Lower body half of a folding quadcopter, 200,000 a year. Ground z 0, nose −y, origin midway between the rotors; mm.

- Upper half: seam z 16, raised to 23.5 from y −16.8 to 21; on each side a tab 3 wide dips 1.8 below that at y 2.6. 3 mm posts on the hinge axes reach z 14.8, for 1.4 mm screws from below.
- Arms: hinges (±21.3, −26.5), (±19.2, 30.3), open 35° ahead and 23° behind ±x, folding 115° back and 100° forward. Eyes 8.6 across, bore 4.95, z 14.3–20.7, V-grooved at the top. Hold each at 20–30 mN·m.
- Cell: 20.5 × 32 × 8, centre y 2.6, underside z 7, door below 22 × 42, centre y −1.85, with a latch 6 wide behind it to y 23.3.
- Board: underside z 19.8, screws at y −10 and 13. Button: left flank (+x), y −4, z 18.05.
- 3 mm lamps: (±9, −29.6, 18.2) upward; one forward at z 11.2 behind a 5.2 lens.
- Motor leads: 0.6 pairs, passing each hinge.

Load: 10 N up, 21 from a hinge.

The shell has to be pivot, spring and chassis at once, so I mould it in ABS, which is stiff and still flexes. Walls are 1 mm.

Each hinge gets a 4.8 mm sleeve, 0.15 mm under the eye's bore, hollow for the upper post. It stands on a 6 mm seat, which leaves 1.6 mm under the eye for the motor leads.

The detent is a leaf beside the eye. It starts in a well at z 11, because a longer leaf strains less for the same travel, and thins from 1.35 to 0.9 mm to spread the bending. A window below each tooth lets the mould form its underside without a slide.

A cage round the cell also carries the board on two screw bosses, so the board needs no posts from the belly. Slotted posts hold the eye lamps and grip the leads. Only the nose bore and the button's hole, which run sideways, need slides.

CAD program (CadQuery, mm):

```python
"""Lower shell."""

import cadquery as cq
from math import cos, hypot, radians, sin, tan

ROTOR_SPAN = 77  # side of the square of rotor axes
ARM_LENGTH = 21  # hinge to rotor
FRONT_ANGLE, FRONT_SWING = -35, 115  # left arm from +x when open, and its swing to folded
REAR_ANGLE, REAR_SWING = 23, -100
WALL, DRAFT = 1.0, 1.0
SCREW_HEAD_D = 2.7
PILOT_D, CLEAR_D, BOSS_D = 1.1, 1.6, 3.2
SHORT_SCREW = 4
SEAM_Z, KEEL_Z, FLANK_Z, SEAM_STEP = 16, 5, 23.5, 0.25
PLAN = [
    (0, -39, 3, 0, -27, 0.38),
    (7, -38.3, 2, 5, -26.8, 0.35),
    (12.3, -35.8, 1.5, 9, -26, 0.3),
    (15.9, -30.6, 1, 11.8, -24, 0.18),
    (17.6, -23.5, 1, 13, -20, 0.06),
    (18.1, -14, 1, 13.4, -12, 0.05),
    (17.9, -2, 1, 13.4, -2, 0.05),
    (17, 10, 1, 13, 8, 0.06),
    (15.1, 21, 1, 12.2, 17, 0.07),
    (11.9, 30.3, 1.5, 9.6, 23, 0.2),
    (7.6, 37.2, 2, 6, 26, 0.4),
    (3.6, 40.6, 2, 2.8, 26.8, 0.5),
    (0, 41.4, 2, 0, 27, 0.5),
]
FLANK_FROM = -16.8
FLANK_TO = 21
FLANK_RAKE = 0.8
TAB_Y, TAB_W, TAB_H = 2.6, 3, 1.8  # on each side a tab of the upper half dips into the flank
BUTTON_Y = -4
BUTTON_HOLE_D = 2.4
PEG_X, PEG_Y, PEG_Z, PEG_D = 12.9, -25.4, 3.4, 2.4
LUG_HALF, LUG_END, LUG_R, LUG_ROOT = 5.5, 5.8, 4.2, 14
LUG_Z0 = 11.6
FORK_R = 4.5
FORK_FLOOR = 12.7
EYE_R, LEAD_IN = 4.3, 0.3
PIVOT_D = 4.8
PIVOT_DRAFT = 0.6
SEAT_D = 6
EYE_Z1 = 20.7
END_PLAY = 0.1
POST_D, POST_PLAY, POST_Z, HEAD_Z = 3.0, 0.08, 14.8, 13.7
WELL_W, WELL_Z = 6.8, 11
LEAF_W, LEAF_TAPER, LEAF_ROOT_T, LEAF_TIP_T, LEAF_GAP, LEAF_ROOT_R = 5.6, 6, 1.35, 0.9, 0.3, 0.6
TOOTH_Z, TOOTH_W, TOOTH_LAND, TOOTH_FLANK = 19.5, 1.9, 0.3, 35  # the flank's angle to the eye's rim
TOOTH_IN, TOOTH_BITE, GROOVE_DEPTH = 0.55, 0.3, 0.45  # drawn unbent: past the pivot's play the leaf is bent 0.48 on the rim and 0.23 in a groove
BEAM_W = 5.5
BEAM_Z0 = 14.3
CELL_W, CELL_L, CELL_T, CELL_Y, CELL_Z = 20.5, 32, 8, 2.6, 7  # the whole pack: an 802030 pouch and its protection board
BAY_PLAY, TAIL_PLAY, BAY_DRAFT, SHEET_T, BAR_W = 0.4, 0.2, 0.7, 0.3, 4
DOOR_HALF = 11.15
DOOR_FROM = -23
DOOR_TO = 19.3
DOOR_PLAY = 0.15
OVERTRAVEL = 0.4  # the door goes in so much further than flush, so that its barb clicks over the rim
LATCH_W = 6
LATCH_T = 1.0
LATCH_GAP = 2.0
PAD_T = 1.5
PAD_SQUEEZE = 0.35
LEAD_GATE = (4.9, 9.6)  # the gap in the cage's front wall for the cell's leads
BOARD_T = 0.8
BOARD_Z = 19.8
BOARD_SCREWS = (-10, 13)
BOARD_RESTS = (-10, 9)
LEAD_D = 0.6
LEAD_CLIPS, CLIP_Z, GRIP_W = {"front": (15.5, -14.5), "rear": (10.4, 23.2)}, 14.5, 1.1  # a slot of GRIP_W pinches a pair of leads
SWITCH_X = 16
SWITCH_SIZE = (3.5, 4.5, 3.5)
LED_D = 3
LED_FLANGE_D = 3.8
LED_FLANGE_H = 1
EYE_LED = (9, -29.6, 18.2)
NOSE_Z, NOSE_LENS_D, NOSE_SEAT_Y, NOSE_LED_Y = 11.2, 5.2, -31.6, -28
FLOOR_Z = KEEL_Z + WALL
CAGE_Z = CELL_Z + CELL_T + SHEET_T
CAGE_HALF, CAGE_FROM, CAGE_TO = CELL_W / 2 + BAY_PLAY, CELL_Y - CELL_L / 2 - PAD_T + PAD_SQUEEZE, CELL_Y + CELL_L / 2 + TAIL_PLAY
LATCH_END = DOOR_TO + 2 * LATCH_T + LATCH_GAP
BOARD_TOP = BOARD_Z + BOARD_T
BUTTON_Z = BOARD_Z - SWITCH_SIZE[2] / 2
PIVOT_Z1 = EYE_Z1 + END_PLAY
LEAF_X = -EYE_R - LEAF_GAP
TOOTH_OFFSET = (GROOVE_DEPTH - TOOTH_BITE) / tan(radians(TOOTH_FLANK))


def polar(radius, angle):
    return radius * cos(radians(angle)), radius * sin(radians(angle))


def hinge_place(end, angle):
    """The left hinge at the front (-1) or rear (1): x runs along the open arm."""
    dx, dy = polar(ARM_LENGTH, angle)
    return cq.Location((ROTOR_SPAN / 2 - dx, end * ROTOR_SPAN / 2 - dy, 0), (0, 0, 1), angle)


HINGES = [(hinge_place(-1, FRONT_ANGLE), FRONT_SWING), (hinge_place(1, REAR_ANGLE), REAR_SWING)]


def hand_of(swing):
    """1 if an arm folds anticlockwise, -1 if clockwise."""
    return 1 if swing > 0 else -1


def group(shapes):
    return cq.Workplane().newObject(shapes)


def both_sides(shapes):
    return group([*shapes, *(s.mirror("YZ") for s in shapes)])


def at_hinges(feature):
    """feature(swing) gives solids about one hinge; this sets them at all four."""
    return both_sides([solid.moved(place) for place, swing in HINGES for solid in feature(swing)])


def pin(d, z0, z1, at=(0, 0), draft=DRAFT):
    """A round of diameter d at z0 that narrows toward z1 by the draft."""
    height = abs(z1 - z0)
    direction = cq.Vector(0, 0, 1 if z1 > z0 else -1)
    return cq.Solid.makeCone(d / 2, d / 2 - height * tan(radians(draft)), height, cq.Vector(*at, z0), direction)


def grown(points, by):
    """A polygon with every side moved outward."""
    sides = list(zip(points, [*points[1:], points[0]]))
    hand = 1 if sum(a[0] * b[1] - a[1] * b[0] for a, b in sides) > 0 else -1
    out = [cq.Vector(b[1] - a[1], a[0] - b[0], 0).normalized() * hand for a, b in sides]
    return [
        (cq.Vector(*p, 0) + (out[k - 1] + out[k]) * (by / (1 + out[k - 1].dot(out[k])))).toTuple()[:2]
        for k, p in enumerate(points)
    ]


def prism(points, z0, z1, draft=DRAFT):
    """A polygon at z0 that narrows toward z1 by the draft."""
    far = grown(points, -abs(z1 - z0) * tan(radians(draft)))
    near, far = [[cq.Vector(*p, z) for p in outline] for outline, z in ((points, z0), (far, z1))]
    sides = [[near[k - 1], near[k], far[k], far[k - 1]] for k in range(len(points))]
    faces = [cq.Face.makeFromWires(cq.Wire.makePolygon(corners, close=True)) for corners in (near, far, *sides)]
    return cq.Solid.makeSolid(cq.Shell.makeShell(faces))


def slab(x0, x1, y0, y1, z0, z1, draft=DRAFT):
    return prism([(x0, y0), (x1, y0), (x1, y1), (x0, y1)], z0, z1, draft)


def plan_normals():
    points = [(-PLAN[1][0], PLAN[1][1]), *(row[:2] for row in PLAN), (-PLAN[-2][0], PLAN[-2][1])]
    return [cq.Vector(b[1] - a[1], a[0] - b[0], 0).normalized() for a, b in zip(points, points[2:])]


def ring(half, z):
    """A closed, symmetric outline through the left side's points."""
    points = [cq.Vector(p.x, p.y, z) for p in half[::-1]] + [cq.Vector(-p.x, p.y, z) for p in half[1:-1]]
    steps = [hypot(a[0] - b[0], a[1] - b[1]) for a, b in zip(PLAN, PLAN[1:])]
    steps = steps[::-1] + steps
    parameters = [sum(steps[:k]) for k in range(len(steps) + 1)]
    return cq.Wire.assembleEdges([cq.Edge.makeSpline(points, periodic=True, parameters=parameters)])


def belly(inset):
    """The lower shell's body, from above the flanks down to the flat belly."""
    rings, depth, top = [], SEAM_Z - KEEL_Z, FLANK_Z + 2
    for k in range(12):
        z = top + (KEEL_Z + inset - top) * k / 11
        t, half = (SEAM_Z - z) / depth, []
        for (x, y, _, keel_x, keel_y, straight), n in zip(PLAN, plan_normals()):
            rim = cq.Vector(x, y, 0) - n * SEAM_STEP
            run, low = cq.Vector(keel_x, keel_y, 0) - rim, max(t, 0)
            slope = run.dot(n) / depth * (straight + 3 * (1 - straight) * low**2)
            half.append(rim + run * (straight * t + (1 - straight) * low**3) - n * (inset * hypot(1, slope)))
        rings.append(ring(half, z))
    return cq.Solid.makeLoft(rings)


def flank_band():
    """Where the lower shell's side walls stand above the seam."""
    tab = [(TAB_Y + TAB_W / 2, FLANK_Z), (TAB_Y + TAB_W / 2 - 0.2, FLANK_Z - TAB_H), (TAB_Y - TAB_W / 2 + 0.2, FLANK_Z - TAB_H), (TAB_Y - TAB_W / 2, FLANK_Z)]
    outline = [(FLANK_FROM, SEAM_Z), (FLANK_TO, SEAM_Z), (FLANK_TO - FLANK_RAKE, FLANK_Z), *tab, (FLANK_FROM + FLANK_RAKE, FLANK_Z)]
    return cq.Workplane("YZ", origin=(-40, 0, 0)).polyline(outline).close().extrude(80)


def lug_outline(z, inset):
    root, end, half, r = inset - LUG_ROOT, LUG_END - inset, LUG_HALF - inset, LUG_R - inset
    return (
        cq.Workplane("XY", origin=(0, 0, z))
        .moveTo(root, -half)
        .lineTo(end - r, -half)
        .tangentArcPoint((end, r - half), relative=False)
        .lineTo(end, half - r)
        .tangentArcPoint((end - r, half), relative=False)
        .lineTo(root, half)
        .close()
        .val()
    )


def lug(levels):
    return cq.Solid.makeLoft([lug_outline(z, inset) for z, inset in levels], True)


def fork_gap(swing):
    """The room of the arm's eye and of its beam's swing, from the seam down; its two sides are the arm's stops."""
    hand, half, reach = hand_of(swing), BEAM_W / 2 + 0.03, LUG_END + 1.5
    inner = polar(hand * half, swing + 90)
    along = polar(reach, swing)
    folded = [(inner[0] + along[0], inner[1] + along[1]), inner]
    sweep = [(0, -hand * half), (reach, -hand * half), polar(reach + 3, swing / 2), *folded]
    return [pin(2 * FORK_R + 0.04, SEAM_Z, FORK_FLOOR, draft=0.5), prism(sweep, SEAM_Z, FORK_FLOOR, 0.5)]


def neck():
    """The hollow that leads from a fork into the body."""
    return slab(-LUG_ROOT - 1, -1, WALL - LUG_HALF + 0.1, LUG_HALF - WALL - 0.1, SEAM_Z, FORK_FLOOR)


def lower_fork(swing):
    well = slab(-LUG_ROOT - 1, -SEAT_D / 2 - 0.2, -WELL_W / 2, WELL_W / 2, FORK_FLOOR + 0.1, WELL_Z)
    return [*fork_gap(swing), neck(), well]


def pivot():
    """The seat that the arm's eye lies on, and the sleeve with its lead-in."""
    top_d = PIVOT_D - 2 * (PIVOT_Z1 - LEAD_IN - BEAM_Z0) * tan(radians(PIVOT_DRAFT))
    return [pin(SEAT_D, FORK_FLOOR, BEAM_Z0), pin(PIVOT_D, BEAM_Z0, PIVOT_Z1 - LEAD_IN, draft=PIVOT_DRAFT), pin(top_d, PIVOT_Z1 - LEAD_IN, PIVOT_Z1, draft=30)]


def vee(depth, y):
    """The plan of the tooth: it reaches depth into the eye's rim, and lies at y along it."""
    out = LEAF_GAP + 0.1
    half = TOOTH_LAND / 2 + (depth + out) / tan(radians(TOOTH_FLANK))
    return [(depth - EYE_R, y + TOOTH_LAND / 2), (-EYE_R - out, y + half), (-EYE_R - out, y - half), (depth - EYE_R, y - TOOTH_LAND / 2)]


def tooth_window(swing):
    """The mould reaches the tooth's underside through this window. It runs along the leaf's face and leaves the root whole."""
    y = hand_of(swing) * TOOTH_OFFSET
    return slab(LEAF_X - 0.01, -SEAT_D / 2 - 0.3, y - 1.15, y + 1.15, WELL_Z - WALL - 0.2, TOOTH_Z, 0.5)


def detent_leaf(swing):
    """The tooth lies to one side of the groove's middle, so that it wedges the arm against its stop."""
    y, foot, lean = hand_of(swing) * TOOTH_OFFSET, LEAF_ROOT_R + 0.1, (EYE_Z1 - WELL_Z) * tan(radians(0.5))
    front, rear = LEAF_X + foot, LEAF_X - LEAF_ROOT_T - foot
    side = [
        (rear, WELL_Z - 0.3), (front, WELL_Z - 0.3), (front, WELL_Z), (LEAF_X, WELL_Z), (LEAF_X - lean, EYE_Z1),
        (LEAF_X - lean - LEAF_TIP_T, EYE_Z1), (LEAF_X - LEAF_ROOT_T, WELL_Z), (rear, WELL_Z),
    ]
    roots = cq.selectors.BoxSelector((LEAF_X - LEAF_ROOT_T - 0.1, -1, WELL_Z - 0.1), (LEAF_X + 0.1, 1, WELL_Z + 0.1))
    leaf = (
        cq.Workplane("XZ", origin=(0, LEAF_W, 0))
        .polyline(side)
        .close()
        .extrude(2 * LEAF_W)
        .edges(roots)
        .fillet(LEAF_ROOT_R)
        .intersect(slab(rear - 2, front + 2, -LEAF_W / 2, LEAF_W / 2, WELL_Z - 0.5, EYE_Z1 + 1, LEAF_TAPER))
    )
    # The tooth on its stem; its top is bevelled to let the arm down past it
    stem = slab(LEAF_X - 0.4, LEAF_X + 0.1, y - TOOTH_W / 2, y + TOOTH_W / 2, WELL_Z - 0.2, TOOTH_Z, 0)
    bevel_x = TOOTH_IN - EYE_R - LEAD_IN
    tooth = (
        cq.Workplane("XZ", origin=(0, y + TOOTH_W / 2, 0))
        .polyline([(rear, TOOTH_Z), (bevel_x + EYE_Z1 - TOOTH_Z, TOOTH_Z), (bevel_x, EYE_Z1), (rear, EYE_Z1)])
        .close()
        .extrude(TOOTH_W)
        .intersect(prism(vee(TOOTH_IN, y), TOOTH_Z, EYE_Z1, 0))
    )
    return leaf.union(stem).union(tooth).cut(tooth_window(swing)).val()


def door_opening():
    """The door's outline with the tab of its latch."""
    tab, end = LATCH_W / 2 + DOOR_PLAY, LATCH_END + DOOR_PLAY
    left = [(DOOR_HALF - 1, DOOR_FROM), (DOOR_HALF, DOOR_FROM + 1), (DOOR_HALF, DOOR_TO), (tab, DOOR_TO), (tab, end)]
    return left + [(-x, y) for x, y in left[::-1]]


def cell_room():
    """The bay, which the outer half of the mould cores from below: the cell's place, its leads', the latch's, and the door's with its overtravel."""
    return [
        slab(-CAGE_HALF, CAGE_HALF, CAGE_FROM, CAGE_TO, KEEL_Z, CAGE_Z, BAY_DRAFT),
        slab(*LEAD_GATE, CAGE_FROM - WALL - 0.5, CAGE_FROM + 1, KEEL_Z, CAGE_Z, BAY_DRAFT),
        slab(-LATCH_W / 2 - 0.4, LATCH_W / 2 + 0.4, CAGE_TO - 1, CAGE_TO + 2.4, KEEL_Z, CAGE_Z, BAY_DRAFT),
        prism(door_opening(), KEEL_Z - 1, FLOOR_Z + OVERTRAVEL, 0),
    ]


def cage_window():
    return slab(1.5 - CAGE_HALF, CAGE_HALF - 1.5, BOARD_SCREWS[0] + BAR_W / 2, BOARD_SCREWS[1] - BAR_W / 2, CAGE_Z - 1, CAGE_Z + WALL + 0.5, 0)


def nose_bore():
    """The nose lens's seat and the headlamp's bore, along y."""
    start, along = cq.Vector(0, -60, NOSE_Z), cq.Vector(0, 1, 0)
    return [
        cq.Solid.makeCylinder(NOSE_LENS_D / 2 + 0.07, 60 + NOSE_SEAT_Y, start, along),
        cq.Solid.makeCylinder(LED_D / 2 + 0.1, 60 + NOSE_LED_Y, start, along),
    ]


def button_hole():
    return cq.Solid.makeCylinder(BUTTON_HOLE_D / 2, 30, cq.Vector(SWITCH_X - 0.1, BUTTON_Y, BUTTON_Z), cq.Vector(1, 0, 0))


def lead_clip(x, y):
    """A slotted post that grips a motor's pair of leads between their slack and the board."""
    half = GRIP_W / 2 + WALL
    return (
        cq.Workplane(obj=slab(x - half, x + half, y - WALL / 2, y + WALL / 2, CLIP_Z + 1.5, KEEL_Z, -0.7))
        .cut(slab(x - GRIP_W / 2, x + GRIP_W / 2, y - 1, y + 1, CLIP_Z - LEAD_D / 2, CLIP_Z + 2, -0.5))
        .val()
    )


def lamp_post():
    """A slotted tube that holds the left eye's lamp by its flange."""
    x, y, z = EYE_LED
    return (
        cq.Workplane(obj=pin(LED_FLANGE_D + 1.9, z + LED_FLANGE_H, KEEL_Z, (x, y), -0.7))
        .cut(group([pin(LED_FLANGE_D + 0.2, z, z + 2, (x, y), -DRAFT), pin(LED_D + 0.4, z, KEEL_Z, (x, y))]))
        .cut(slab(x - 0.9, x + 0.9, y, y + 5, KEEL_Z, z + 2, -0.7))
        .val()
    )


def make_lower_shell():
    lean = tan(radians(DRAFT))
    mid_wall = belly(WALL / 2)
    shell = cq.Workplane(obj=belly(0))
    # Lower cheeks, and the two pegs under the chin
    shell = shell.union(at_hinges(lambda swing: [lug([(SEAM_Z + 1, -lean), (LUG_Z0 + 0.4, (SEAM_Z - LUG_Z0) * lean), (LUG_Z0, 0.45)])]))
    # A keel under each cheek's root holds the detent's well
    shell = shell.union(at_hinges(lambda swing: [slab(-LUG_ROOT, -2, -WELL_W / 2 - 1.3, WELL_W / 2 + 1.3, LUG_Z0 + 0.1, WELL_Z - WALL, 28)]))
    peg = cq.Workplane(obj=pin(PEG_D, 11, PEG_Z, (PEG_X, PEG_Y))).edges("<Z").fillet(0.7)
    shell = shell.union(both_sides([peg.val()]))
    shell = shell.cut(belly(WALL))
    above = cq.Workplane("XY", origin=(0, 0, SEAM_Z)).box(120, 140, 50, centered=(True, True, False))
    shell = shell.cut(above.cut(flank_band()))
    # Pedestals, where the front wells reach past the wall
    pedestal = slab(LEAF_X - LEAF_ROOT_T - 0.8, LEAF_X, -LEAF_W / 2 - 0.2, LEAF_W / 2 + 0.2, WELL_Z, KEEL_Z, -DRAFT)
    shell = shell.union(both_sides([pedestal.moved(HINGES[0][0]).intersect(mid_wall)]))
    # Forks; the leads pass round the seat, under the arm's eye
    shell = shell.cut(at_hinges(lower_fork))
    # Pivots, each bored for the upper shell's post and its screw
    shell = shell.union(at_hinges(lambda swing: pivot()))
    shell = shell.cut(at_hinges(lambda swing: [pin(POST_D + POST_PLAY, PIVOT_Z1, POST_Z, draft=PIVOT_DRAFT), pin(POST_D + POST_PLAY + 0.3, PIVOT_Z1, PIVOT_Z1 - 2 * LEAD_IN, draft=27)]))
    shell = shell.cut(at_hinges(lambda swing: [pin(CLEAR_D, POST_Z, HEAD_Z, draft=-DRAFT), pin(SCREW_HEAD_D + 0.4, LUG_Z0, HEAD_Z)]))
    # The detents
    shell = shell.cut(at_hinges(lambda swing: [tooth_window(swing)]))
    shell = shell.union(at_hinges(lambda swing: [detent_leaf(swing)]))
    # The cell's cage, which carries the board
    out = CAGE_HALF + WALL + 0.1
    inside = [slab(-out, out, CAGE_FROM - WALL, CAGE_TO + WALL + 0.1, FLOOR_Z - 0.3, CAGE_Z + WALL, BAY_DRAFT)]
    inside += [slab(-out - 1, out + 1, CAGE_FROM - WALL + 0.1, CAGE_TO + WALL + 0.6, FLOOR_Z - 0.3, FLOOR_Z + OVERTRAVEL + 0.9)]
    # Lamp posts, the leads' clips and the headlamp's saddle
    inside += both_sides([lamp_post(), *(lead_clip(*at) for at in LEAD_CLIPS.values())]).vals()
    inside += [slab(-NOSE_LENS_D / 2 - 1.1, NOSE_LENS_D / 2 + 1.1, -42, NOSE_LED_Y - LED_FLANGE_H + 0.1, KEEL_Z, NOSE_Z + NOSE_LENS_D / 2 + WALL, 0.7)]
    for feature in inside:
        shell = shell.union(feature.intersect(mid_wall))
    shell = shell.cut(group([*cell_room(), cage_window()]))
    for y in BOARD_SCREWS:
        shell = shell.union(pin(BOSS_D, BOARD_Z, CAGE_Z + WALL, (0, y), -DRAFT))
        shell = shell.cut(pin(PILOT_D, BOARD_Z, BOARD_TOP - SHORT_SCREW - 0.5, (0, y), 0.7))
    shell = shell.union(both_sides([slab(CAGE_HALF - 0.1, CAGE_HALF + 0.85, y - 1, y + 1, CAGE_Z + WALL, BOARD_Z) for y in BOARD_RESTS]))
    return shell.cut(group([*nose_bore(), button_hole()]))


result = make_lower_shell()
```
